This is the body of a centring air gripper: cylinder below, three radial jaws above. Heights are from the mounting face.

- Piston: 63 mm bore, top at 58 mm. Its free seal is 63.9 mm across and enters from below, past the air inlet.
- Rod bush: 20 mm seat, 58 to 67 mm.
- Jaws: 29 mm square, 120° apart, axes at 82 mm; each takes 45 N m tilting.
- Wipers: 33 mm square seats, 4 mm deep from flats 54 mm out; groove at the bottom, 0.8 mm deep, 1.6 mm wide.
- Wedge: 54 mm across, three 12 mm arms, enters from above.
- Cap: M58 × 0.75, supports the face at 99.5 mm.
- Cover: 81.8 mm flange, 4.8 mm thick; three M4 at radius 35.8 mm.
- Wrist: three M6 from above or M8 from below on a 94 mm circle between the jaws; two 5 mm dowels.
- Air, 8 bar: two G1/8, 25 mm apart; M5 vent and sealing air.
- Switch T-slots: 5.5 mm neck, 7 mm foot.
- Low mass; 800 a year.

Light weight and sliding jaws point to hard-anodised 6061-T6. At 800 a year a casting tool pays poorly, since the bore, windows and threads need machining anyway. The body is turned, then milled with all three windows in one clamping, so that they share one centre.

It is 117 mm across and 106 mm high. The windows run in until they meet, for the longest jaw guide. A solid wall separates them from the cylinder and seats the bush. Their roof is 3 mm thick, with 12.5 mm slots that let the wedge's arms in; the cap backs it.

Three scallops between the jaws, down to 70.5 mm, give the M6 screws access from above. The cylinder's mouth is 64.4 mm wide up to 13 mm, so the 63.9 mm seal passes the air inlet untouched before a ramp squeezes it into the bore.

The model, in CadQuery:

```python
"""Housing."""

from math import cos, radians, sin, tan
import cadquery as cq

BODY_D, BODY_H, EDGE = 117, 106, 0.4
JAW_BEARINGS = (270, 30, 150)
PORT_BEARING, PURGE_BEARING = 330, 210
SCALLOP_BEARINGS = (PORT_BEARING, 90, PURGE_BEARING)
JAW_FLAT, PORT_FLAT = 54, 55.3
SCALLOP_R, SCALLOP_NEAR, SCALLOP_FLOOR, SCALLOP_FILLET = 60, 35.5, 70.5, 1
MOUNT_R, MOUNT_SINK_D = 47, 11
MOUNT_SINK, MOUNT_THREAD = 8, 16
DOWEL_BEARINGS, DOWEL_D, DOWEL_PILOT, DOWEL_DEPTH = (60, 240), 5, 4.8, 8  # H7 for ISO 2338 pins
SLOT_W, SLOT_DEPTH, SLOT_END = 7, 12, 59
SLOT_MOUTH, SLOT_NECK_W, SLOT_FOOT = 5.5, 5.5, 3.5
BRACKET_PITCH, BRACKET_Z = 14.5, 47
BRACKET_THREAD = 6
PITCH = {3: 0.5, 4: 0.7, 5: 0.8, 6: 1, 8: 1.25}
CORE = {3: 2.5, 4: 3.3, 5: 4.2, 6: 5, 8: 6.8}
RUN_OUT, DRILL_POINT = 2, 140  # pitches of plain hole under a thread; carbide drills
PORT_D = 9.728
PORT_CORE = 8.8
PORT_X, PORT_Z = 12.5, 11.5
PORT_THREAD, PORT_DEPTH = 8, 10.5
LOW_PLUG, HIGH_PLUG = (-8.7, 3.5), (PORT_X, 55.5)
PLUG_THREAD = 6.4
RISER_OUT, CROSS_D, CROSS_L = 44, 3, 28  # upright drillings from the base through the ports, cross drilling to the upper chamber
FEED_D, FEED_L, FEED_PIVOT = 2.5, 27.5, 2.3  # slanted drilling from the lower plug through the left port's upright one to the lower chamber
FEED_RISE, FEED_SKEW = 16, 11  # degrees
VENT_SINK_D = 12.5
VENT_SINK = 3
VENT_THREAD = 6
BORE, BORE_TOP = 63, 58
MOUTH_D, MOUTH_END = 64.4, 13  # wider than the free piston seal until past the feed drilling
CHAMBER_D, CHAMBER_FLOOR = 29, 67
ARM_SLOT_END, ARM_SLOT_R, ARM_LEAD_END = 28, 3.2, 24  # the wedge's arms go in through three slots in the windows' roof
CHAMFER = 0.5
ROD_RAMP_ANGLE, BORE_RAMP_ANGLE, BORE_RAMP = 20, 30, 0.8  # lead-ins, each wider than the free seal that passes it
BUSH_SEAT = 20
JAW_Z = 82
WINDOW, JAW_R = 29, 10
WINDOW_END = 7
WINDOW_R = 5.3
WINDOW_LEAD_R = 6.5
WIPER_WALL = 2
SEAT_LEAD = 0.3
WIPER_SEAT = 4
HEEL_OUT = 0.8
HEEL_W = 1.6
T_SLOT_W = 12.5
RECESS_D, RECESS = 82, 5
COVER_SCREW_R = 35.8
COVER_THREAD = 26.5
CAP_SEAT_D = 60
CAP_HEAD = 0.8
CAP_SEAT = 0.9
CAP_H = 6.5
CAP_RAMP = 0.4
CAP_GROOVE_W = 1.3
CAP_SEAL_BORE = 58.4
CAP_THREAD_D = 58
CAP_CORE = 57.2
CAP_PILOT = 1.2
CAP_THREAD_AT = CAP_HEAD + CAP_RAMP + CAP_GROOVE_W
ROOF_Z = BODY_H - CAP_H
ROD_SLOPE, BORE_SLOPE = tan(radians(ROD_RAMP_ANGLE)), tan(radians(BORE_RAMP_ANGLE))
BORE_START = MOUTH_END + (MOUTH_D - BORE) / 2 / ROD_SLOPE


def outward(bearing):
    return cq.Vector(cos(radians(bearing)), sin(radians(bearing)), 0)


def side(bearing, out, across=0, z=0):
    """An upright plane that looks outward along the bearing, with x to the right and y up."""
    along = outward(bearing + 90)
    return cq.Plane(outward(bearing) * out + along * across + cq.Vector(0, 0, z), along, outward(bearing))


def base(bearing, out, across=0, z=0):
    """A place on the mounting face, or z above it, looking down."""
    return cq.Plane(side(bearing, out, across, z).origin, outward(bearing), cq.Vector(0, 0, -1))


FEED = cq.Plane(
    side(PORT_BEARING, PORT_FLAT - FEED_PIVOT, *LOW_PLUG).location
    * cq.Location((0, 0, 0), (1, 0, 0), FEED_RISE)
    * cq.Location((0, 0, 0), (0, 1, 0), FEED_SKEW)
)
PORTS = [side(PORT_BEARING, PORT_FLAT, x, PORT_Z) for x in (-PORT_X, PORT_X)]
PLUGS = [side(PORT_BEARING, PORT_FLAT, *at) for at in (LOW_PLUG, HIGH_PLUG)]
BASE_PORTS = [base(PORT_BEARING, RISER_OUT, x) for x in (-PORT_X, PORT_X)]
RISER_DEPTHS = (PORT_Z, HIGH_PLUG[1] + CROSS_D / 2 + CHAMFER)
VENT_WALL = SCALLOP_NEAR - VENT_SINK - CHAMBER_D / 2
VENT, PURGE = [side(b, SCALLOP_NEAR - VENT_SINK, 0, JAW_Z) for b in (PORT_BEARING, PURGE_BEARING)]


def point_length(d):
    return d / 2 / tan(radians(DRILL_POINT / 2))


def turned(points):
    """A solid turned about z from an outline of (diameter, z)."""
    return cq.Workplane("XZ").polyline([(d / 2, z) for d, z in points]).close().revolve()


def drilled(place, d, depth):
    """A blind hole with its drill point, down from a place."""
    hole = turned([(0, 0), (d, 0), (d, -depth), (0, -depth - point_length(d))])
    return hole.val().moved(place.location)


def tapped(place, m, thread, depth=None):
    """A metric thread in its drilled hole, down from a place."""
    core = drilled(place, CORE[m], depth or thread + RUN_OUT * PITCH[m])
    return cq.Workplane(place).circle(m / 2).extrude(-thread).union(core)


def window(plane, grow=0, corner=JAW_R):
    """The window's rounded square on a plane, larger all round by grow."""
    outline = cq.Sketch().rect(WINDOW + 2 * grow, WINDOW + 2 * grow).vertices().fillet(corner + grow)
    return cq.Workplane(plane).placeSketch(outline)


def arm_slot(plane, end, grow=0):
    """A slot for an arm of the wedge, from the plane's origin along its x, larger all round by grow."""
    outline = (
        cq.Sketch()
        .push([(end / 2, 0)])
        .rect(end + 2 * grow, T_SLOT_W + 2 * grow)
        .reset()
        .vertices()
        .fillet(ARM_SLOT_R + grow)
    )
    return cq.Workplane(plane).placeSketch(outline)


scallop = cq.Workplane("XY").circle(SCALLOP_R).extrude(BODY_H).faces("<Z").edges().fillet(SCALLOP_FILLET)

# Round body with three jaw flats, the port flat and three scallops
housing = cq.Workplane("XY").circle(BODY_D / 2).extrude(BODY_H)
for flat in [side(b, JAW_FLAT) for b in JAW_BEARINGS] + [side(PORT_BEARING, PORT_FLAT)]:
    housing = housing.cut(cq.Workplane(flat).rect(BODY_D, 3 * BODY_H).extrude(BODY_D / 2))
housing = housing.faces("<Z").edges().chamfer(EDGE)
for bearing in SCALLOP_BEARINGS:
    housing = housing.cut(scallop.translate(side(bearing, SCALLOP_NEAR + SCALLOP_R, 0, SCALLOP_FLOOR).origin))
housing = housing.faces(">Z").edges().chamfer(EDGE)

# Cover recess, stepped cylinder, seat of the rod bush, chamber and cap seat
head_z, thread_z = BODY_H - CAP_SEAT, BODY_H - CAP_THREAD_AT
housing = housing.cut(turned([
    (0, 0), (RECESS_D + 2 * CHAMFER, 0), (RECESS_D, CHAMFER), (RECESS_D, RECESS),
    (MOUTH_D + 2 * BORE_RAMP * BORE_SLOPE, RECESS), (MOUTH_D, RECESS + BORE_RAMP), (MOUTH_D, MOUTH_END), (BORE, BORE_START), (BORE, BORE_TOP),
    (BUSH_SEAT + 2 * CHAMFER, BORE_TOP), (BUSH_SEAT, BORE_TOP + CHAMFER), (BUSH_SEAT, CHAMBER_FLOOR), (CHAMBER_D, CHAMBER_FLOOR),
    (CHAMBER_D, ROOF_Z), (CAP_CORE, ROOF_Z), (CAP_CORE, ROOF_Z + CAP_PILOT), (CAP_THREAD_D, ROOF_Z + CAP_PILOT), (CAP_THREAD_D, thread_z),
    (CAP_SEAL_BORE, thread_z), (CAP_SEAL_BORE, head_z - CAP_RAMP), (CAP_SEAL_BORE + 2 * CAP_RAMP * BORE_SLOPE, head_z),
    (CAP_SEAT_D, head_z), (CAP_SEAT_D, BODY_H), (0, BODY_H)]))

for bearing in JAW_BEARINGS:
    # Jaw window, wiper seat, their lead-ins and the groove for the wiper's heel
    flat = side(bearing, JAW_FLAT, 0, JAW_Z)
    seat = side(bearing, JAW_FLAT - WIPER_SEAT, 0, JAW_Z)
    housing = (
        housing.cut(window(flat, 0, WINDOW_R).extrude(WINDOW_END - JAW_FLAT))
        .cut(window(flat, WIPER_WALL).extrude(-WIPER_SEAT))
        .cut(window(flat, WIPER_WALL + SEAT_LEAD).extrude(-SEAT_LEAD, taper=45))
        .cut(window(seat, EDGE, WINDOW_LEAD_R).extrude(-EDGE, taper=45))
        .cut(window(seat, WIPER_WALL + HEEL_OUT).extrude(HEEL_W))
    )
    # Slot in the window's roof with its lead-in
    roof = cq.Plane(cq.Vector(0, 0, ROOF_Z), outward(bearing), cq.Vector(0, 0, 1))
    housing = housing.cut(arm_slot(roof, ARM_SLOT_END).extrude(JAW_Z - ROOF_Z))
    housing = housing.cut(arm_slot(roof, ARM_LEAD_END, EDGE).extrude(-EDGE, taper=45))
    # Switch slot: mouth, neck and foot
    for below, depth, width in ((0, SLOT_MOUTH, SLOT_W), (0, SLOT_DEPTH, SLOT_NECK_W), (SLOT_DEPTH - SLOT_FOOT, SLOT_FOOT, SLOT_W)):
        housing = housing.cut(
            cq.Workplane(side(bearing, JAW_FLAT - below)).slot2D(2 * SLOT_END + width, width, 90).extrude(-depth)
        )
    for s in (-1, 1):
        housing = housing.cut(tapped(side(bearing, JAW_FLAT, s * BRACKET_PITCH / 2, BRACKET_Z), 3, BRACKET_THREAD))

# Mounting holes, dowel holes and the threads for the base cover
mounts = [(outward(b) * MOUNT_R).toTuple() for b in SCALLOP_BEARINGS]
housing = (
    housing.copyWorkplane(cq.Workplane("XY", origin=(0, 0, SCALLOP_FLOOR)))
    .pushPoints(mounts)
    .cboreHole(CORE[8], MOUNT_SINK_D, MOUNT_SINK, SCALLOP_FLOOR)
)
housing = housing.cut(cq.Workplane("XY").pushPoints(mounts).circle(8 / 2).extrude(MOUNT_THREAD))
for place in [base(b, MOUNT_R) for b in DOWEL_BEARINGS]:
    housing = housing.cut(cq.Workplane(place).circle(DOWEL_D / 2).extrude(-DOWEL_DEPTH))
    housing = housing.cut(drilled(place, DOWEL_PILOT, DOWEL_DEPTH + 1))
for bearing in SCALLOP_BEARINGS:
    housing = housing.cut(tapped(base(bearing, COVER_SCREW_R, z=RECESS), 4, COVER_THREAD))

# Working ports: the left one opens the jaws, the right one closes them
for place in PORTS:
    housing = housing.cut(cq.Workplane(place).circle(PORT_D / 2).extrude(-PORT_THREAD))
    housing = housing.cut(drilled(place, PORT_CORE, PORT_DEPTH))
for place, depth in zip(BASE_PORTS, RISER_DEPTHS):
    housing = housing.cut(tapped(place, 5, PLUG_THREAD, depth))
for place in PLUGS:
    housing = housing.cut(tapped(place, 5, PLUG_THREAD))
housing = housing.cut(drilled(FEED, FEED_D, FEED_L))
housing = housing.cut(drilled(PLUGS[1], CROSS_D, CROSS_L))

# Vent and sealing air port, into the wedge chamber
for place in (VENT, PURGE):
    housing = housing.cut(cq.Workplane(place).circle(VENT_SINK_D / 2).extrude(2 * VENT_SINK))
    housing = housing.cut(tapped(place, 5, VENT_THREAD, VENT_WALL))

result = housing
```
